When a welding arm's waist overruns, a dog on the turning part hits a buffer. This part holds two such buffers, one for each direction. Heights are from the pedestal's top plate, radii from the waist axis, angles from this part's middle.

1. The top plate, 426 mm across and 20 thick, has M12 threads at radius 195, ±17.5°.
2. The turning rim, radius 175, passes from height 60 upward.
3. The dog spans radius 172 to 212, heights 55 to 86, and up to 105 within radius 192. Its face first touches at ±22° and may run on to ±16°.
4. The buffers are 40 mm across and 50 long, with M10 studs of 15 mm. They may be squeezed by 19 mm.
5. A blow brings about 160 J.
6. 25 are needed a year.

The buffer should be squeezed squarely when it is loaded most, not at first touch. So each seat is parallel to the radius at 16°, and 50 − 19 = 31 mm behind it. The buffers sit at radius 198 and height 70, in line with the dog. Unloaded, they clear the rim by 3 mm. Squeezed to 31 mm, a buffer swells to about 40 x √(50 / 31) = 51 mm across and rubs on the rim, so it must be looked over after a blow, and replaced if it is torn.

No place for the buffers within the brief cures this: the rim and the dog's outer edge are 37 mm apart, and a squeezed buffer needs 51. Moved out by 4 mm, it would clear the rim by about 1.5 mm, but 10 of its 40 mm would hang past the dog, instead of 6. Less of it would then take the same blow, and the 19 mm of squeeze leave nothing to spare. So the lead engineer has to choose: accept the rub, with a look at the buffer after each blow, or have the dog reach out to radius 222, if the shoulder motor's leads just outside it leave room, and this block widened for buffers at radius 202.

The body is a 44° arc from radius 179 to 212, which clears the rim by 4 mm and stays on the plate. It is milled from an aluminium block, 88 mm high between the seats. At each end it steps down to a 20 mm foot for the M12 screw, with a ledge 42 mm high below the buffer to stiffen the corner.

If the buffer acts as a plain spring, the blow peaks at 2 x 160 / 0.019 = 17 kN. At 70 mm height that pulls the nearer screw with about 9 kN. Friction alone may not hold 17 kN sideways; the block can then slip by the screws' clearance, up to 1.5 mm, until their shanks bear.

CAD program (CadQuery, mm):

```python
"""Waist stop. A buffer stands on each end of it. The turret's dog meets it 2 degrees beyond the range, and lies square on it at full stroke."""

import math
import cadquery as cq

PITCH = {3: 0.5, 4: 0.7, 5: 0.8, 6: 1, 8: 1.25, 10: 1.5, 12: 1.75, 16: 2}
TAP_DRILL = {3: 2.5, 4: 3.3, 5: 4.2, 6: 5, 8: 6.8, 10: 8.5, 12: 10.2, 16: 14}
CLEAR = {3: 3.4, 4: 4.5, 5: 5.5, 6: 6.6, 8: 9, 10: 11, 12: 13.5, 16: 18}


def polar(radius, angle):
    return radius * math.cos(math.radians(angle)), radius * math.sin(math.radians(angle))


stud, stud_length = 10, 15
r, h = (179, 212), 88
foot, foot_arc = 20, 22
buffer = (198, 70)
bolt, bolt_points = 12, (polar(195, -17.5), polar(195, 17.5))
square, seat, ledge = 16, 31, (42, 18)  # each buffer's seat lies behind the radius at this angle, above a ledge (height, length)

stop = (
    cq.Workplane("XY")
    .moveTo(*polar(r[0], -foot_arc))
    .lineTo(*polar(r[1], -foot_arc))
    .threePointArc((r[1], 0), polar(r[1], foot_arc))
    .lineTo(*polar(r[0], foot_arc))
    .threePointArc((r[0], 0), polar(r[0], -foot_arc))
    .close()
    .extrude(h)
)

# The space above the foot and the ledge
space = (
    cq.Workplane("YZ", origin=(buffer[0], 0, 0))
    .polyline([
        (-seat, 2 * h),
        (-seat, ledge[0]),
        (ledge[1] - seat, ledge[0]),
        (ledge[1] - seat, foot),
        (h, foot),
        (h, 2 * h),
    ])
    .close()
    .extrude(h / 2, both=True)
)

# The stud's thread; its blind hole is drilled three pitches further
thread = stud_length + 2.5
seat_plane = cq.Workplane("XZ", origin=(buffer[0], -seat, buffer[1]))
tapped = (
    seat_plane.circle(stud / 2).extrude(thread)
    .union(seat_plane.circle(TAP_DRILL[stud] / 2).extrude(thread + 3 * PITCH[stud]))
)

for tool in (space, tapped):
    tool = tool.rotate((0, 0, 0), (0, 0, 1), square)
    stop = stop.cut(tool).cut(tool.mirror("XZ"))

# Clearance holes through the foot
stop = stop.cut(cq.Workplane("XY").pushPoints(bolt_points).circle(CLEAR[bolt] / 2).extrude(foot))

result = stop
```
